Close the front of a camera housing for 2,000 m of seawater (20 MPa) and hold its window. Two a year.

Datum: the tube's end face, z outward.
- Tube: 127 mm outside; seal bore 102 mm, 20 mm deep; four M4 threads at radius 59.2 mm, every 90° from 0°.
- Lens: 34 mm across, on the axis, reaching z = 17 mm.
- Window: acrylic disc, 84 × 30 mm. A retaining ring, 108 mm across, lets it stand 10 mm proud; its four M4 screws are at radius 48 mm, at 45° and every 90°.
- Lens cover: bore 127.6 mm, slides 17 mm over the front end.
- Start key: an M10 magnetic plug that enters from the side at 110°. It has 13 mm of thread and reaches 14.4 mm in, with its magnet in the tip.
- Key switch: 6 mm barrel, parallel to the axis at radius 39 mm and 110°, its tip at z = −1 mm. It must be within 25 mm of the key's magnet.

The cap must come off without prying.

The lens sets the length. It reaches 17 mm, so the window's seat is at 20 mm; a 20 mm pocket leaves the window 10 mm proud, and the cap is 40 mm thick. The opening is 50 mm, which clears the lens and leaves a broad flat seat. An O-ring lies in that seat, and depth presses the window onto it.

A 16 mm spigot carries a radial O-ring, and a second ring seals on the tube's face. The spigot is cut undersize for the hard-anodised coat.

The key's hole is at z = 10 mm, behind the lens cover's edge at 23 mm. A 9 mm pocket in the spigot takes the switch. Almost 5 mm of metal remains between that dry pocket and the wet key hole.

Screws run into two M4 jacking holes push the cap off. A tapered nose leads the lens cover on. The body is turned and grooved from 6061-T6, then drilled and tapped on the mill.

CAD program (FreeCAD, mm):

```python
"""Window cap."""

import math
import FreeCAD as App
import Part
from FreeCAD import Vector

PITCH = {3: 0.5, 4: 0.7, 5: 0.8, 6: 1, 8: 1.25, 10: 1.5}  # ISO metric coarse
CLEAR = {3: 3.4, 4: 4.5, 5: 5.5, 6: 6.6, 8: 9}
EDGE = 0.5  # broken edges and lead-ins
TUBE_D = 127
SEAL_D, SEAL_PLAY, HARD_COAT = 102, 0.08, 0.05  # bore H8 and the spigot's clearance as hard anodised; half of the coat grows outward
SPIGOT_D, SPIGOT_L = SEAL_D - SEAL_PLAY - HARD_COAT, 16  # as cut
GROOVE_D, GROOVE_W, GROOVE_AT = 97.2, 4, 7  # O-ring 97 x 3
FACE_GROOVE = (105, 2.7, 1.55)  # inside diameter, width, depth for O-ring 105 x 2
CAP_T, CAP_EDGE, CAP_SCREW_R = 14, 1, 59.2
JACK_ANGLES = (45, 225)  # two of a cap's own screws, run into these M4 holes, push it off its tube
BLIND_TAP = 12
BLIND_DRILL = 15
WINDOW_CAP_T, WINDOW_POCKET, APERTURE = 40, 20, 50
NOSE_L, NOSE_R = 3, 0.8  # 15 degree lead-in for the lens cap
WINDOW_D = 84
WINDOW_PLAY = 0.2
SEAT_GROOVE = (66, 4, 2.3)  # for O-ring 66 x 3
RETAINER_SCREW_R = 48
KEY_D, KEY_ANGLE, KEY_Z, KEY_TAP, KEY_DRILL = 10, 110, 10, 17, 20
REED_R = 39
REED_POCKET_D, REED_POCKET = 9, 17  # in the window cap: it brings the reed within 25 mm of the key's magnet
Z = Vector(0, 0, 1)


def polar(radius, angle):
    return radius * math.cos(math.radians(angle)), radius * math.sin(math.radians(angle))


def half_section(*corners):
    """The section of a round piece, by (radius, height)."""
    points = [Vector(r, 0, z) for r, z in corners]
    return Part.Face(Part.makePolygon(points + points[:1]))


def revolve(section):
    """A full turn of a section about the z axis."""
    return section.revolve(Vector(0, 0, 0), Z, 360)


def tapped(d, thread, drilled, origin, z=Z):
    """The cutters of a tapped hole down from origin, where z points out of the hole."""
    return [Part.makeCylinder(d / 2, thread, origin, z * -1),
            Part.makeCylinder((d - PITCH[d]) / 2, drilled, origin, z * -1)]


def ring_groove(inside, width, depth, z):
    """The section of an O-ring groove in a face at z that looks up (depth > 0) or down."""
    return half_section((inside / 2, z), (inside / 2 + width, z), (inside / 2 + width, z - depth), (inside / 2, z - depth))


CAP_SCREWS = [polar(CAP_SCREW_R, a) for a in (0, 90, 180, 270)]
JACK_SCREWS = [polar(CAP_SCREW_R, a) for a in JACK_ANGLES]
RETAINER_SCREWS = [polar(RETAINER_SCREW_R, a) for a in (45, 135, 225, 315)]


def cap_blank(thickness):
    """An end cap with its two seal grooves: it seats on z = 0, its spigot points down."""
    r, s = TUBE_D / 2, SPIGOT_D / 2
    blank = revolve(half_section((0, -SPIGOT_L), (s - CAP_EDGE, -SPIGOT_L), (s, CAP_EDGE - SPIGOT_L), (s, -GROOVE_AT - GROOVE_W),
                                 (GROOVE_D / 2, -GROOVE_AT - GROOVE_W), (GROOVE_D / 2, -GROOVE_AT), (s, -GROOVE_AT), (s, 0),
                                 (r - EDGE, 0), (r, EDGE), (r, thickness - EDGE), (r - EDGE, thickness), (0, thickness)))
    blank = blank.cut(revolve(ring_groove(*FACE_GROOVE[:2], -FACE_GROOVE[2], 0)))
    holes = [Part.makeCylinder(CLEAR[4] / 2, thickness, Vector(x, y, 0)) for x, y in CAP_SCREWS]
    holes += [Part.makeCylinder(2, thickness, Vector(x, y, 0)) for x, y in JACK_SCREWS]
    return blank.cut(holes)


KEY_WAY = Vector(*polar(1, KEY_ANGLE), 0)
KEY_SEAT = KEY_WAY * (TUBE_D / 2) + Z * KEY_Z

seat, pocket = WINDOW_CAP_T - WINDOW_POCKET, (WINDOW_D + WINDOW_PLAY) / 2
cap = cap_blank(WINDOW_CAP_T)
cap = cap.cut(revolve(half_section((0, -SPIGOT_L), (APERTURE / 2, -SPIGOT_L), (APERTURE / 2, seat - EDGE), (APERTURE / 2 + EDGE, seat), (pocket, seat),
                                   (pocket, WINDOW_CAP_T - CAP_EDGE), (pocket + CAP_EDGE, WINDOW_CAP_T), (0, WINDOW_CAP_T))))
cap = cap.cut(revolve(ring_groove(*SEAT_GROOVE, seat)))
cap = cap.cut(revolve(half_section((TUBE_D / 2, WINDOW_CAP_T - NOSE_L), (TUBE_D / 2, WINDOW_CAP_T), (TUBE_D / 2 - NOSE_R, WINDOW_CAP_T))))

holes = [Part.makeCylinder(CLEAR[4] / 2, WINDOW_CAP_T, Vector(x, y, CAP_T)) for x, y in JACK_SCREWS]
for x, y in RETAINER_SCREWS:
    holes += tapped(4, BLIND_TAP, BLIND_DRILL, Vector(x, y, WINDOW_CAP_T))
holes += tapped(KEY_D, KEY_TAP, KEY_DRILL, KEY_SEAT, KEY_WAY)
holes.append(Part.makeCylinder(REED_POCKET_D / 2, REED_POCKET, Vector(*polar(REED_R, KEY_ANGLE), -SPIGOT_L)))
cap = cap.cut(holes)

result = cap.removeSplitter()
Part.show(result)
```
